- It makes the bark of a toy dog: a lever squeezes it slowly and lets go, and it must spring back unaided and suck air through a reed.
- Datum: the top of the deck on which it stands.
- Lever: a flat paddle about 16 mm square, 14 mm up at rest. It comes down by about 3.4 mm, turning about an axis 20 mm behind the bellows' centre.
- Air wanted: about 1 cm³ a stroke, 2.7 strokes a second. The reed speaks from about 0.8 kPa, and is sucked shut at 2.3 kPa.
- Squeezing force: at most 2 N.
- Deck: 1.2 mm thick, with a hole of 20.3 mm.
- Plug with the reed: 19.2 mm in diameter, from −3.5 to −0.5, with a 0.5 mm chamfer round its top, on a foot 21.2 mm across. The joint to plug and deck must be airtight.
- Free radius above the deck: 13 mm.
- Indoor use, several years; 200,000 a year.

The body has to be pump and spring in one, so I choose silicone of 20 Shore A, which recovers fast and keeps its spring over years.

Three shallow folds, 23.5 mm across and 20 at their roots, give a mean inside diameter of about 20.4 mm. That is 325 mm² × 3.4 mm = 1.1 cm³ a stroke. Deeper folds would push back more softly. With a 0.7 mm wall I estimate 0.4 to 0.6 N at full squeeze; this needs a sample. Over 325 mm² that is a suction of 1.3 to 1.9 kPa: enough for the reed to speak, and under the 2.3 kPa, or 0.75 N, that shuts it. The suction fades as the bellows rises, so the reed speaks over roughly the first half of the return. Silicone of 40 Shore A would be too stiff: 20 Shore A has about 43 % of its stiffness, and in the same shape the harder one would give 1.0 to 1.4 N, or 3.1 to 4.3 kPa, and suck the reed shut when the lever lets go. The lid is 1.4 mm thick, so that the paddle moves all of it instead of denting it.

Below the folds a plain cuff 3.5 mm long goes over the plug. Its 18.6 mm bore stretches by 3 %. Between plug and deck hole there is only 0.55 mm for the 0.7 mm wall, and that squeeze makes the seal without glue. Below the plug's chamfer it acts in full over only 0.2 mm of height; further down the stretched cuff seals too, as the suction presses it onto the plug.

It is pressed in a two-part mould over a core. The shallow folds let it be stripped off.

The model, in build123d:

```python
"""Bellows."""

from build123d import *

BELLOWS_H = 14
BELLOWS_D = 23.5
BELLOWS_ROOT = 20
BELLOWS_FOLDS = 3
BELLOWS_CUFF, BELLOWS_WALL, BELLOWS_LID = 3.5, 0.7, 1.4  # silicone, 20 Shore A: a harder one sucks the reed shut


def bellows_body(inside=False):
    """Stands on Z = 0, with its cuff below; inside: the air in it."""
    pitch, wall = (BELLOWS_H - BELLOWS_LID) / BELLOWS_FOLDS, BELLOWS_WALL * inside
    root, crest, top = BELLOWS_ROOT / 2 - wall, BELLOWS_D / 2 - wall, BELLOWS_H - BELLOWS_LID * inside
    slip = wall / 2  # keeps the wall's thickness on the slopes
    folds = [(r, k * pitch + z) for k in range(BELLOWS_FOLDS)
             for r, z in ((root, 0.1 + slip), (crest, pitch / 2 - 0.6 + slip), (crest, pitch / 2 + 0.6 - slip), (root, pitch - 0.1 - slip))]
    with BuildPart() as body:
        with BuildSketch(Plane.XZ):
            Polygon((0, -BELLOWS_CUFF), (root, -BELLOWS_CUFF), *folds, (root, top), (0, top), align=None)
        revolve(axis=Axis.Z)
    return body.part


with BuildPart() as bellows:
    add(bellows_body())
    add(bellows_body(inside=True), mode=Mode.SUBTRACT)

result = bellows.part
```
